The palm of a left prosthetic hand, 60 a year, joins four finger modules and a circuit board to the wrist and carries 49 N on its underside at x = 70 (x in mm from the wrist face, y toward the little finger, z out of the back). The wrist plug's 49 mm face is at x = 17, with three M3 screws at 18.5 mm radius, 45, 135 and -45 degrees from y toward z; the thumb's 12.5 mm hub swings on an axle along x at y -11.5, z -14.5, and its 1.6 mm lead, with a 7 x 2.2 mm plug on it, must pass inside. The knuckles stand at z 11 and x/y 98.5/-28.5, 101.5/-9.5, 97/9.5 and 96/28.5, splayed 2.5, 1, 1 and 2.5 degrees outward; each module's frame reaches 53 mm back (its gears and screw 63.3 mm), is 13 mm wide behind and 10 mm ahead, and rests 16.5 mm below its knuckle on M2.5 screws 25 and 40 mm back. The 40 mm square board lies at z 20.3, and breadth is limited to 85 mm. M2 screws hold the board at x/y 31.5/-16.5, 31.5/16.5 and 65.5/0. The back cover lies above a seam at z 3 behind and -1.5 ahead; its bosses rest at z 19.5 on M2 screws from below at x 73, y -18.1 and 18.1, and its rubber boot goes over the palm's front. Two more M2 screws go into the wrist plug's rim at x 13.5, one each side, 11 degrees below the y axis.

The load bends the palm from wrist to knuckles, so I print it lying and the layers run that way. The module seats then also face up and print clean. PETG does for 60 a year, and a mould wouldn't pay.

At the wrist the moment is 49 N x 53 mm = 2.6 N m. The M3 screws lie 26 mm apart in height, so they see about 100 N. They go into inserts in a 6 mm bulkhead.

Each module drops into a pocket with 0.2 mm a side and is screwed from below through 3.2 mm of floor. Three 3 mm ribs stand between the modules and, with posts, carry the board above the motors.

The underside is cut away on the thumb's side as far as x = 54, so that the thumb can swing beneath the palm. Its lead slides through an 8.4 x 3.4 mm slot with flared mouths. A 1.5 mm front wall steps with the knuckles and closes the hand round the modules' necks.

The model, in build123d:

```python
"""Palm. Carries the four finger modules between three ribs, and the board on them. Its front wall shuts the hand round the modules' necks. Its underside is cut away on the thumb's side."""

import math
from build123d import *

CLEARANCE = {1.6: 1.8, 2: 2.4, 2.5: 2.9, 3: 3.4}
SUNK_HEAD = 2.24  # ISO 10642: head over thread diameter
INSERT_LENGTH = 4
COLLAR_LENGTH = 10
PLUG_D = 49
PLUG_T = 7
PLUG_BORE = 16
PALM_SCREW_R = 18.5
PALM_SCREW_ANGLES = (45, 135, -45)
PLUG_FACE = COLLAR_LENGTH + PLUG_T
CUFF_D, CUFF_X = 55, 9.5
HAND_ROWS = [(17, 27.3, 27.3, 11.3, 11.3, -11.3, -27.3, 11.3, 26), (28, 32, 27, 21, 14, -8, -23, 15, 8), (42, 37.5, 28, 26, 17, -3, -14, 25, 5),
             (54, 38, 28, 27, 18, -2.5, -8.7, 31.5, 5), (82, 38, 27.5, 28, 18, -2.5, -8.7, 31.5, 5), (96, 38, 25.5, 27, 17, -2.5, -8.7, 31.5, 5)]
HAND_WALL, SEAM_GAP = 2, 0.2  # the cover seats on its bosses, not on the seam
HAND_SEAM = [(0, 3), (17, 3), (49, 4.5), (54, 1), (56, -1.5), (100, -1.5)]  # x, z
FLANK_GROOVES = (18.4, 21)  # x, above the thumb
PALM_END, PALM_BOTTOM, PALM_FLOOR = 80, -8.7, -4.5
FRONT_WALL, FRONT_WALL_T, FRONT_WALL_TOP, FRONT_BEVEL = -11.3, 1.5, 14.5, 6  # its face from each knuckle; it stands inside the boot
CUFF_SCREW_X = 13.5
CUFF_PALM_ANGLE = -11
BULKHEAD_T, RIB_T, WELL_Y = 5, 3, 1
BULKHEAD_SILL, SILL_LEDGE = -2.2, (2, 16)  # the flat foot of its cable hole, and a ledge as high before it, roof the thumb's stop tail
HAND_BOARD, HAND_BOARD_AT = (40, 40, 1), (48, 0, 20.3)
BOARD_SCREWS = [(31.5, -16.5), (31.5, 16.5), (65.5, 0)]
COVER_SCREWS, COVER_BOSS_Z = [(73, -18.1), (73, 18.1)], 19.5
FIRST_LONG, FIRST_SHORT, KNUCKLE_Z = 45, 35.5, 11
FINGERS = {"index": (98.5, -28.5, -2.5, FIRST_LONG), "middle": (101.5, -9.5, -1, FIRST_LONG), "ring": (97, 9.5, 1, FIRST_LONG), "little": (96, 28.5, 2.5, FIRST_SHORT)}
LUG_W = 7.6
GAITER_WALL = 1
FRONT_HALF = HAND_ROWS[-1][1] - HAND_WALL - GAITER_WALL - 0.2  # the palm's front wall, inside the boot
SCREW_Z = -8.5
FRAME_REAR, FRAME_HEAD, FRAME_TOE, FRAME_FRONT, FRAME_TOP, FRAME_BOTTOM = -53, -47, -19, -13, -2.7, -16.5
FRAME_HEAD_W = 13
FRAME_BAR_W = 10
FRAME_SCREWS, FRAME_SCREW = (-40, -25), 2.5
MILL_R = 1.6  # inside corners
SWING_AT = (-11.5, -14.5)
SWING_ANGLE = 40
AXLE_LENGTH = 16
AXLE_THREAD = 6
AXLE_HEAD = (10, 3)
SWING_WASHER_T = 1.5
SWING_HUB_D = 12.5
BRACKET_T = 6
TAIL_R = 9.5
TAIL_LENGTH = 4
THUMB_CABLE_WAY, THUMB_CABLE_SLOT = (31.5, -21.4), (8.4, 3.4)  # x, y in the floor; the slot passes the lead's plug
SIDE = Plane.XZ  # x along, z up; extruded both ways it gives a width
LOW, HIGH = (Align.CENTER, Align.CENTER, Align.MIN), (Align.CENTER, Align.CENTER, Align.MAX)


def polar(radius, angle):
    return radius * math.cos(math.radians(angle)), radius * math.sin(math.radians(angle))


def across(x):
    """The plane across the arm at x: y to the right, z up, facing the fingers."""
    return Plane.YZ.offset(x)


def radial(x, radius, angle):
    """A plane that faces outward from the arm's axis; the angle runs from +y toward +z."""
    return Plane((x, *polar(radius, angle)), x_dir=(1, 0, 0), z_dir=(0, *polar(1, angle)))


def rounded(corners):
    """A face through corners (x, y) or (x, y, radius)."""
    face = Face(Wire.make_polygon([c[:2] for c in corners]))
    for x, y, r in (c for c in corners if len(c) > 2):
        face = face.fillet_2d(r, [face.vertices().sort_by_distance((x, y, 0))[0]])
    return face if face.normal_at().Z > 0 else -face


def belt(*circles):
    """The outline drawn tight round circles (x, y, radius) that are listed anticlockwise."""
    spans = []
    for (x0, y0, r0), (x1, y1, r1) in zip(circles, circles[1:] + circles[:1]):
        way = math.atan2(y1 - y0, x1 - x0) - math.acos((r0 - r1) / math.hypot(x1 - x0, y1 - y0))
        spans.append((way, *(Vector(x + r * math.cos(way), y + r * math.sin(way)) for x, y, r in ((x0, y0, r0), (x1, y1, r1)))))
    edges = []
    for (x, y, r), (before, _, start), (after, end, onward) in zip(circles, spans[-1:] + spans[:-1], spans):
        middle = before + (after - before) % math.tau / 2
        edges += [Edge.make_three_point_arc(start, (x + r * math.cos(middle), y + r * math.sin(middle)), end), Edge.make_line(end, onward)]
    return Face(Wire(edges))


def spun(corners):
    """A turned solid about x through corners (x, diameter)."""
    return Solid.revolve(Face(Wire.make_polygon([(x, d / 2) for x, d in corners])), 360, Axis.X)


def sunk_hole(size, depth):
    """Room for a countersunk screw whose head lies flush with z = 0."""
    head, hole = SUNK_HEAD * size / 2, CLEARANCE[size] / 2
    return Solid.revolve(Face(Wire.make_polygon([(0, 0, 3), (head, 0, 3), (head, 0, 0), (hole, 0, hole - head), (hole, 0, -depth), (0, 0, -depth)])), 360, Axis.Z)


def insert_hole(size, room=1):
    """The seat of a heat-set insert, with room for the screw's tip under it, from z = 0 down."""
    return Solid.make_cylinder((size + 1) / 2, INSERT_LENGTH + room, Plane.XY.offset(-INSERT_LENGTH - room))


KNUCKLES = [Pos(x, y, KNUCKLE_Z) * Rot(0, 0, splay) for x, y, splay, _ in FINGERS.values()]
SWING = Pos(0, *SWING_AT) * Rot(90 + SWING_ANGLE, 0, 0)


def cuff_seats(angle, radius=CUFF_D / 2 - 0.2):
    return [radial(CUFF_SCREW_X, radius, a) for a in (angle, 180 - angle)]


def hand_skin(wall=0):
    """The faceted body from which palm and back cover are cut."""
    sections, slip = [], wall * math.tan(math.pi / 8)
    for x, half, top, crown, shoulder, foot, bottom, sole, r in HAND_ROWS:
        right = [(sole - slip, bottom + wall), (half - wall, foot + slip), (half - wall, shoulder - slip), (crown - slip, top - wall)]
        corners = right + [(-y, z) for y, z in reversed(right)]
        sections.append((across(x) * rounded([(y, z, r - wall) for y, z in corners])).outer_wire())
    return Solid.make_loft(sections, True)


def cuff():
    return spun([(CUFF_X, PLUG_D + 0.2), (CUFF_X, CUFF_D - 1.6), (CUFF_X + 0.8, CUFF_D), (PLUG_FACE, CUFF_D), (PLUG_FACE, PLUG_D + 0.2)])


def beyond_seam(side, gap=0):
    """All that lies above (1) or below (-1) the seam between palm and back cover."""
    line = [(x, z + side * gap) for x, z in HAND_SEAM]
    return Solid.extrude(SIDE.offset(-60) * rounded([*line, (line[-1][0], 60 * side), (line[0][0], 60 * side)]), (0, -120, 0))


def thumb_well(grown=0, ceiling=PALM_BOTTOM):
    return Solid.make_box(50, 60, 40, Plane((PLUG_FACE, WELL_Y + grown - 60, ceiling - 40)))


def front_plan(back=0, half=FRONT_HALF):
    """The palm's front from above, stepping with the knuckles, or a line so far inside it."""
    steps = [(x + FRONT_WALL - back, y + side * 7) for x, y, _, _ in FINGERS.values() for side in (-1, 1)]
    rear, side = PALM_END - 2, half - back
    return rounded([(rear, -side), (steps[0][0], -side), *steps[1:-1], (steps[-1][0], side), (rear, side)])


FRAME_SEATS = [knuckle * Pos(x, 0, PALM_BOTTOM + 0.4 - KNUCKLE_Z) * Rot(180, 0, 0) for knuckle in KNUCKLES for x in FRAME_SCREWS]
COVER_SCREW_SEATS = [Pos(x, y, COVER_BOSS_Z + INSERT_LENGTH - 30) * Rot(180, 0, 0) for x, y in COVER_SCREWS]
HUB_X = PLUG_FACE + SWING_WASHER_T

board_z = HAND_BOARD_AT[2]
bulkhead = PLUG_FACE + BULKHEAD_T
room = hand_skin(HAND_WALL) - thumb_well(2.5, PALM_FLOOR) - Solid.make_box(60, 100, 30, Plane((40, -50, PALM_FLOOR - 30)))
with BuildPart() as palm:
    add(hand_skin())
    add(thumb_well(), mode=Mode.SUBTRACT)
    add(room, mode=Mode.SUBTRACT)
    add(cuff())
    add(beyond_seam(-1, SEAM_GAP), mode=Mode.INTERSECT)
    with BuildSketch(across(PLUG_FACE)):  # the bulkhead, which the wrist plug is screwed to
        Circle(PLUG_D / 2)
        Circle(PLUG_BORE / 2 + 1, mode=Mode.SUBTRACT)
        with Locations((0, BULKHEAD_SILL)):
            Rectangle(PLUG_BORE + 2, PLUG_BORE / 2, align=(Align.CENTER, Align.MAX))
        with Locations((WELL_Y, PALM_BOTTOM)):
            Rectangle(40, 40, align=(Align.MAX, Align.MAX), mode=Mode.SUBTRACT)
    extrude(amount=BULKHEAD_T + 1)
    with BuildSketch(Plane.XY.offset(PALM_FLOOR)):
        with Locations((bulkhead + 1, SWING_AT[0])):
            Rectangle(*SILL_LEDGE, align=(Align.MIN, Align.CENTER))
    extrude(amount=BULKHEAD_SILL - PALM_FLOOR)
    with BuildSketch(across(PLUG_FACE)):
        Circle(PLUG_D / 2 + 1.5)
        Circle(PLUG_D / 2 - 1, mode=Mode.SUBTRACT)
        Rectangle(70, 40, align=(Align.CENTER, Align.MAX), mode=Mode.INTERSECT)
        with Locations((WELL_Y, PALM_BOTTOM)):
            Rectangle(40, 40, align=(Align.MAX, Align.MAX), mode=Mode.SUBTRACT)
    extrude(amount=2)
    rib_front = [(HAND_BOARD_AT[0] + HAND_BOARD[0] / 2, board_z), (HAND_BOARD_AT[0] + HAND_BOARD[0] / 2 + 1, COVER_BOSS_Z), (PALM_END - 3, COVER_BOSS_Z), (PALM_END - 1, PALM_FLOOR - 1)]
    extrude(SIDE * rounded([(38, PALM_FLOOR - 1), (42, board_z), *rib_front]), amount=RIB_T / 2, both=True)
    for (x, y), lean in zip(COVER_SCREWS, (-2, 2)):
        rib = rounded([(bulkhead - 1, PALM_FLOOR - 1), (bulkhead - 1, 8), (bulkhead + 3, 8), (30, board_z), *rib_front])
        extrude(Pos(x, y) * Rot(0, 0, lean) * Pos(-x, 0) * (SIDE * rib), amount=RIB_T / 2, both=True)
        with Locations((x, y, PALM_FLOOR - 1)):
            Cylinder(2.6, COVER_BOSS_Z - PALM_FLOOR + 1, align=LOW)
    with Locations(*((x, y, board_z) for x, y in BOARD_SCREWS)):
        Cylinder(2.5, board_z - PALM_FLOOR + 1, align=HIGH)
        add(insert_hole(2), mode=Mode.SUBTRACT)
    with Locations((PALM_END, 0, 0)):
        Box(40, 100, 100, align=(Align.MIN, Align.CENTER, Align.CENTER), mode=Mode.SUBTRACT)
    sill = KNUCKLE_Z + FRAME_TOP - 0.2
    add(hand_skin() & Solid.make_box(2, 100, HAND_SEAM[-1][1] - PALM_BOTTOM, Plane((PALM_END - 2, -50, PALM_BOTTOM))))
    plans = ((sill, 0), (HAND_SEAM[-1][1], 0), (PALM_BOTTOM, FRONT_BEVEL))
    add(hand_skin() & Solid.make_loft([(Plane.XY.offset(z) * front_plan(back, FRONT_HALF + back)).outer_wire() for z, back in plans], True))
    extrude(Plane.XY.offset(sill) * (front_plan() - front_plan(FRONT_WALL_T)), amount=FRONT_WALL_TOP - sill, dir=(0, 0, 1))
    bed = rounded([(FRAME_REAR, FRAME_BOTTOM), (FRAME_TOE + 0.3, FRAME_BOTTOM), (FRAME_FRONT + 0.3, FRAME_TOP), (FRAME_REAR, FRAME_TOP)])
    for knuckle in KNUCKLES:  # each module's seat, and the slot for its nut and neck
        with BuildSketch(Plane(knuckle).offset(FRAME_BOTTOM)):
            with Locations((FRAME_REAR - 0.2, 0)):
                Rectangle(FRAME_HEAD - FRAME_REAR + MILL_R + 0.4, FRAME_HEAD_W + 0.4, align=(Align.MIN, Align.CENTER))
        extrude(amount=8, mode=Mode.SUBTRACT)
        extrude(knuckle * (SIDE * bed), amount=FRAME_BAR_W / 2 + 0.2, both=True, mode=Mode.SUBTRACT)
        with BuildSketch(Plane(knuckle).offset(FRAME_TOP)):
            with Locations((FRAME_FRONT + 0.3, 0)):
                Rectangle(6, FRAME_BAR_W + 0.4, align=(Align.MAX, Align.CENTER))
        extrude(amount=10, mode=Mode.SUBTRACT)
        extrude(knuckle * (across(FRAME_TOE) * belt((0, SCREW_Z, LUG_W / 2 + 0.25), (0, 10, LUG_W / 2 + 0.25))), amount=15, dir=Plane(knuckle).x_dir, mode=Mode.SUBTRACT)
    with Locations(*FRAME_SEATS):
        add(sunk_hole(FRAME_SCREW, 4), mode=Mode.SUBTRACT)
    with Locations(*COVER_SCREW_SEATS):
        Cylinder(2.2, 6, align=LOW, mode=Mode.SUBTRACT)
        Cylinder(CLEARANCE[2] / 2, 30, align=HIGH, mode=Mode.SUBTRACT)
    with Locations(*cuff_seats(CUFF_PALM_ANGLE)):
        add(sunk_hole(2, 4), mode=Mode.SUBTRACT)
    with Locations(*(Plane((PLUG_FACE, *polar(PALM_SCREW_R, a)), z_dir=(-1, 0, 0)) for a in PALM_SCREW_ANGLES)):
        add(insert_hole(3), mode=Mode.SUBTRACT)
    with BuildSketch(across(PLUG_FACE)):  # room for the thumb's hub and stop tail, also while its axle is screwed in
        with Locations(SWING_AT):
            Circle(SWING_HUB_D / 2 + 0.7)
    extrude(amount=AXLE_LENGTH + AXLE_HEAD[1] + AXLE_THREAD + 1, mode=Mode.SUBTRACT)
    with Locations(SWING * Pos(HUB_X, 0, 0)):
        Box(TAIL_LENGTH + AXLE_THREAD + 1, BRACKET_T + 0.6, TAIL_R + 0.3, align=(Align.MIN, Align.CENTER, Align.MAX), mode=Mode.SUBTRACT)
    with BuildSketch(across(PLUG_FACE)):
        with Locations(SWING_AT):
            Circle(TAIL_R + 1.2)
    extrude(amount=BULKHEAD_T + 1, mode=Mode.SUBTRACT)
    long, wide = THUMB_CABLE_SLOT
    with BuildSketch(*(Plane.XY.offset(z) for z in (PALM_BOTTOM, PALM_FLOOR))):
        with Locations(THUMB_CABLE_WAY):
            SlotOverall(long, wide)
    extrude(amount=2.2, both=True, mode=Mode.SUBTRACT)
    for z, way in ((PALM_BOTTOM, 1), (PALM_FLOOR, -1)):  # its mouths are flared, for the lead to slide over
        loft([Pos(*THUMB_CABLE_WAY, z + way * up) * belt(*((side * (long - wide) / 2, 0, wide / 2 + flare) for side in (-1, 1))) for up, flare in ((0, 0.7), (0.8, -0.1))], mode=Mode.SUBTRACT)
    outside = hand_skin() - hand_skin(0.7)
    add([outside & Solid.make_box(0.9, 10, 11, Plane((x - 0.45, -34, -6))) for x in FLANK_GROOVES], mode=Mode.SUBTRACT)

result = palm.part
```
